The hollow base of a cleanroom robot is open below, where fitters reach the motor and cables, and the opening needs a removable closure. The base has a recess 3.5 mm deep in its underside: an 87.5 mm radius about the vertical axis, joined by hollow curves of 30 mm radius to a box 108 mm wide that ends 108 mm behind the axis with 6 mm corners. M3 threads lie at (55, ±55), (−2, ±78) and (−97, ±44) mm, with x forward. The base stands flat on a pedestal, so nothing may project below it. Extraction holds the inside about 1 kPa under the room's pressure; 400 are made yearly.

The load is slight: 1 kPa on roughly 0.027 m² is 27 N. What matters is that the plate stays flat and nothing stands below the foot.

It is 3 mm mild steel in a 3.5 mm recess, so it lies 0.5 mm inside the foot's plane. Six countersunk M3 screws sit flush in it; their countersinks are 1.8 mm deep, which a much thinner sheet could not hold.

The outline follows the recess with 0.5 mm of play all round, so the plate drops in without fitting work and covers the opening to its edge.

Laser cutting gives this curved outline and the holes without a die, which suits 400 a year. The countersinks follow in a drill jig. Zinc plating protects the steel, which no one sees once the arm is mounted.

The model, in build123d:

```python
"""Bottom plate, drawn upside down: the origin lies on the base's vertical axis at the recess's floor, x points forward, and z points down to the countersunk face."""

import math
from collections import namedtuple
from build123d import *

X, Y, Z = Vector(1, 0, 0), Vector(0, 1, 0), Vector(0, 0, 1)
PITCH = {2: 0.4, 2.5: 0.45, 3: 0.5, 4: 0.7, 5: 0.8, 6: 1, 8: 1.25}  # ISO metric coarse
CLEAR = {2.5: 2.9, 3: 3.4, 4: 4.5, 5: 5.5, 6: 6.6, 8: 9}
STOCK = 2  # left on a casting for machining
LEAD = 0.5  # lead-in chamfer
SLIDE = 1.5  # each way, to tension a belt
BARREL = [(0, 91.5, 59), (160, 88, 55.5), (168, 87, 55), (174, 84.5, 53.5), (178, 80.5, 50)]  # height, radius, half width of the box
BASE_WALL = 8
BOX_X = -112
BOTTOM_LAP = 4
BOTTOM_SCREWS = [(x, s * y) for x, y in ((55, 55), (-2, 78), (-97, 44)) for s in (-1, 1)]
Cut = namedtuple("Cut", "kind way spots d depth fit")  # way points at the tool; spots lie on the face where it enters


def sunk(way, spots, thread):
    """The countersink of an ISO 10642 screw."""
    return Cut("sink", way, [Vector(s) for s in spots], 2.24 * thread + 0.2, (2.24 * thread + 0.2 - CLEAR[thread]) / 2, False)


def facing(origin, way, x=None):
    """A place whose z points along way."""
    way = Vector(way)
    return Plane(origin, x if x is not None else Y if abs(way.X) > 0.99 else X - way * way.X, way).location


def cutter(cut, spot):
    """What one tool takes away at one spot."""
    if cut.kind == "face":
        return prism(cut.d, Plane(facing(spot, cut.way)), cut.depth)
    if cut.kind == "spigot":
        r, outer = cut.d[0] / 2, cut.d[1] / 2
        return facing(spot, cut.way) * spun([(r, 0), (outer, 0), (outer, cut.depth), (r - LEAD, cut.depth), (r, cut.depth - LEAD)])
    r = cut.d / 2
    if cut.kind == "slot":
        a, b = spot
        run = (b - a).length
        ends = [Solid.make_cylinder(r, cut.depth, Plane((x, 0, -cut.depth))) for x in (0, run)]
        return facing(a, cut.way, b - a) * Solid.make_box(run, cut.d, cut.depth, Plane((0, -r, -cut.depth))).fuse(*ends)
    side = [(r, 0), (r, -cut.depth)]
    if cut.kind == "tap":
        core = (cut.d - PITCH[cut.d]) / 2
        side += [(core, -cut.depth), (core, -cut.depth - 2 * PITCH[cut.d])]
    elif cut.kind == "sink":
        side = [(r, 0), (r - cut.depth, -cut.depth)]
    elif cut.kind == "seat" and cut.fit:
        side = [(r + LEAD, 0), (r, -LEAD), (r, -cut.depth)]
    return facing(spot, cut.way) * spun([(0, 0), *side, (0, side[-1][1])])


def machine(cuts):
    """Takes a table of machined features from the part being built."""
    for cut in cuts.values():
        if cut.kind == "lands":
            outline, d = cut.d
            add(prism(outline, Plane.XY, -cut.depth, 2 * STOCK) - [post(spot, cut.way, d / 2, cut.depth) for spot in cut.spots], mode=Mode.SUBTRACT)
        else:
            add([cutter(cut, spot) for spot in cut.spots], mode=Mode.SUBTRACT)


def hull(circles, grow=0.0):
    """The outline of tangents round a list of circles, grown outward."""
    rounds = [(Vector(u, v), r + grow) for u, v, r in circles]
    normals = []
    for (a, ra), (b, rb) in zip(rounds, rounds[1:] + rounds[:1]):
        normals.append((b - a).normalized().rotate(Axis.Z, -math.degrees(math.acos((ra - rb) / (b - a).length))))
    edges = []
    for k, (centre, r) in enumerate(rounds):
        before, after = normals[k - 1], normals[k]
        following, next_r = rounds[(k + 1) % len(rounds)]
        edges.append(Edge.make_tangent_arc(centre + before * r, Z.cross(before), centre + after * r))
        edges.append(Edge.make_line(centre + after * r, following + after * next_r))
    return Wire(edges)


def prism(circles, plane, length, grow=0.0):
    return Solid.extrude(Face(plane * hull(circles, grow)), plane.z_dir * length)


def post(start, way, r, length, taper=0.0):
    """A round boss."""
    plane = Plane(facing(start, way))
    return Solid.make_cone(r, r - taper * length, length, plane) if taper else Solid.make_cylinder(r, length, plane)


def spun(profile):
    """A half section of (radius, z), revolved about z."""
    return Solid.revolve(Face(Wire.make_polygon([(r, 0, z) for r, z in profile])), 360, Axis.Z)


def base_plan(r, half, back=-135):
    """The barrel, blended into the connector box."""
    blend = (-math.sqrt((r + 32) ** 2 - (half + 30) ** 2), half + 30)
    return [(0, 0, r), (*blend, -30), (back, half - 6, 6), (back, 6 - half, 6), (blend[0], -blend[1], -30)]


def bottom_outline():
    """The recess for the bottom plate."""
    _, r, half = BARREL[0]
    return base_plan(r - BASE_WALL + BOTTOM_LAP, half - BASE_WALL + BOTTOM_LAP - 1, BOX_X + 10)


Flat = namedtuple("Flat", "outline thickness windows holes slots cuts")  # holes: (u, v, d); slots: (u, v, along, width)
BOTTOM_T = 3
BOTTOM_PLATE = Flat([(u, v, r - 0.5) for u, v, r in bottom_outline()], BOTTOM_T, [], [(u, v, CLEAR[3]) for u, v in BOTTOM_SCREWS], [], {"countersinks": sunk(Z, [(u, v, BOTTOM_T) for u, v in BOTTOM_SCREWS], 3)})
f = BOTTOM_PLATE

with BuildPart() as plate:
    with BuildSketch():
        add(Face(hull(f.outline), [hull(w) for w in f.windows]) if len(f.outline) > 1 else Face(Wire.make_circle(f.outline[0][2])))
        for u, v, d in f.holes:
            with Locations((u, v)):
                Circle(d / 2, mode=Mode.SUBTRACT)
        for u, v, along, width in f.slots:
            with Locations((u, v)):
                SlotCenterToCenter(2 * SLIDE, width, rotation=along, mode=Mode.SUBTRACT)
    extrude(amount=f.thickness)
    machine(f.cuts)

result = plate.part
```
